One pin carries the whole pull of a vise's suction lever. From the middle outwards it passes through an 8 mm stem with a 4.2 mm hole, two slots in a post, 4.5 mm wide outside and 4.2 inside, and two plastic legs with 4.2 mm holes. The legs' inner faces are 18.5 mm apart and their outer faces 24.5.

The stem pulls down with 210 N, shared by the legs. The lever turns on the pin through 60 degrees, and the pin rises 3.2 mm with it. It must go in by hand from one side, through all five openings against a light spring, and come out again for repair. An E-clip DIN 6799 3.2, 0.6 mm thick, keeps it in. Nothing limits its length outside the legs. It works indoors. Please plan for 50,000 pieces a year.

Bending settles the diameter. Each leg takes 105 N, about 8.7 mm from where the stem bears, which makes 914 Nmm. On a 4 mm pin that is 914 / 6.28 = 145 MPa, well within cold-headed C10C. So the pin needs no hardening, only zinc plating.

Heading forms a 6 mm head, 1.2 mm high. The grip under it is 24.9 mm, 0.4 more than the lever's width, so the legs turn freely. Then comes a rolled groove, 3.2 mm across and 0.65 wide for the 0.6 mm clip, with 1.3 mm of pin beyond it. The end is chamfered by 0.5 mm to find the five openings one after another.

The model, in CadQuery:

```python
"""Pivot pin."""

import cadquery as cq

LEVER_W = 24.5
PIN_D = 4
PIN_HEAD_D = 6
PIN_HEAD_H = 1.2
PIN_LEAD = 0.5
PIN_GROOVE_D, PIN_GROOVE_W, PIN_END = 3.2, 0.65, 1.3  # for E-clip DIN 6799 3.2
PIN_GRIP = LEVER_W + 0.4
PIN_L = PIN_GRIP + PIN_GROOVE_W + PIN_END

r, groove = PIN_D / 2, PIN_GROOVE_D / 2

result = (
    cq.Workplane("XY", origin=(0, 0, -PIN_HEAD_H))
    .circle(PIN_HEAD_D / 2)
    .extrude(PIN_HEAD_H)
    .faces("<Z")
    .edges()
    .fillet(0.7)
    .union(
        cq.Workplane("XZ")
        .polyline([
            (0, -PIN_HEAD_H / 2), (r, -PIN_HEAD_H / 2),
            (r, PIN_GRIP), (groove, PIN_GRIP),
            (groove, PIN_GRIP + PIN_GROOVE_W), (r, PIN_GRIP + PIN_GROOVE_W),
            (r, PIN_L - PIN_LEAD), (r - PIN_LEAD, PIN_L), (0, PIN_L),
        ])
        .close()
        .revolve(360, (0, 0), (0, 1))
    )
)
```
